The deck of our wheelchair is an 8 mm 6061 plate, and two actuators push on lugs welded to it. This part stiffens it from below.

Datum: the deck's front edge at its middle (y, rearward), the chair's middle (x) and the deck's underside.

- The deck rests on two ledges whose inner faces are 242 mm apart. It must still lift off.
- The seat's actuator, at x 62, y 9, presses down with up to 3.4 kN.
- The front lift, at x 0, y 40, pushes level with 5 kN, 32 mm above the deck's top.
- A bulkhead's face lies at y 58. Battery leads come through it in a grommet that starts 27 mm below the deck.

The bay below is open, so some spray gets in. Yearly need: three.

There is more room along the chair than in height, so I lay a box tube flat: 50 wide, 25 high, with a 3 mm wall. It ends 2 mm above the grommet, and from y 4 to 54 it lies under both actuators' pins.

The seat's push falls 59 mm from one ledge and 183 from the other: 3,400 × 59 × 183 / 242 = 152 N m. The tube alone, at 3,200 mm³, sees 47 MPa, and the deck helps. The front lift's level push wants to twist the deck, and a closed section resists that far better than a flat bar or an angle.

I cut it 240 mm long, 1 mm short of each ledge, so that it comes up with the deck. It is 6061-T6 to weld to the plate. Two saw cuts make it, with no holes.

The welds set its place along y. The bulkhead reaches right up to the deck, so I put the tube midway between it and the deck's front edge, which leaves 4 mm for a 3 mm fillet along each long edge. With the tube 2 mm farther back, the rear fillet would foul the bulkhead by 1 mm and hold the deck off its ledges. The model below draws the tube alone, about its own middle, so the welder sets its front face 4 mm behind the datum edge. The ends stay unwelded, as the ledges are only 1 mm away.

CAD program (FreeCAD, mm):

```python
"""Deck beam. Under the lugs of the front lift and the seat's actuator.

The origin is the middle of the tube: 25 mm behind its front face and 12.5 mm below the deck's underside.
It is welded on with its front face 4 mm behind the deck's front edge at the middle, so that the rear fillet clears the bulkhead.
"""

import FreeCAD as App
import Part
from FreeCAD import Vector

HALF = 145
PLATE = 8
INSIDE = HALF - PLATE
LEDGE_W = 16
DECK_BEAM = (50, 25)
BEAM_WALL = 3


def box_tube(width, height, half):
    """Lies along x."""
    outer, inner = [
        Part.makeBox(2 * half, width - 2 * inset, height - 2 * inset,
                     Vector(-half, inset - width / 2, inset - height / 2))
        for inset in (0, BEAM_WALL)
    ]
    return outer.cut(inner)


beam = box_tube(*DECK_BEAM, INSIDE - LEDGE_W - 1)

result = beam
Part.show(result)
```
